- Covers the air inlet in the side wall of a mains-powered rack instrument, from inside.
- The opening is 134 mm long and 66 high, in a 2 mm wall of aluminium 5052.
- The wall's inner face is flat for 75.5 mm of height: 5 below the opening and 4.5 above it. Bends start there. Beyond each end of the opening, at least 25 mm of wall is free.
- Air flows by natural draught and needs 30 cm² of free area.
- A 5 mm rod must not pass.
- It is never removed. Room air, 15 to 35 °C.
- 100 a year.

The screen needs many small holes, which a turret punch makes several at a time, in 1 mm 5052-H32. The wall is the same alloy, so the two can be spot welded.

Holes of 3.2 mm stop the 5 mm rod. Their centres lie 5 mm apart in rows 4.3 mm apart, every second row shifted by half a pitch. The webs are then about 1.8 mm, wider than the sheet is thick, so they survive punching. Each hole opens 8.0 of 21.5 mm², or 37 %; over the 134 x 66 opening that gives 33 cm².

The outline is 170 x 75. The height just fits the flat between the bends. The length overlaps the opening by 18 mm at each end, and at least 12 mm of that is left without holes, for the welds.

The part in FreeCAD (millimetres):

```python
"""Vent screen. The first hole lies on the window's front edge; every second row is shifted half a pitch."""

import FreeCAD as App
import Part
from FreeCAD import Vector

VENT = (134, 66)
SCREEN, SCREEN_T, MESH_D, MESH_PITCH, MESH_COUNT = (170, 75), 1, 3.2, (5, 4.3), (28, 17)

holes = [((i + j % 2 / 2) * MESH_PITCH[0] - VENT[0] / 2, (j - MESH_COUNT[1] // 2) * MESH_PITCH[1]) for i in range(MESH_COUNT[0]) for j in range(MESH_COUNT[1])]
p = Part.makeBox(*SCREEN, SCREEN_T, Vector(-SCREEN[0] / 2, -SCREEN[1] / 2, 0))
p = p.cut([Part.makeCylinder(MESH_D / 2, SCREEN_T + 2, Vector(*at, -1)) for at in holes])

result = p
Part.show(result)
```
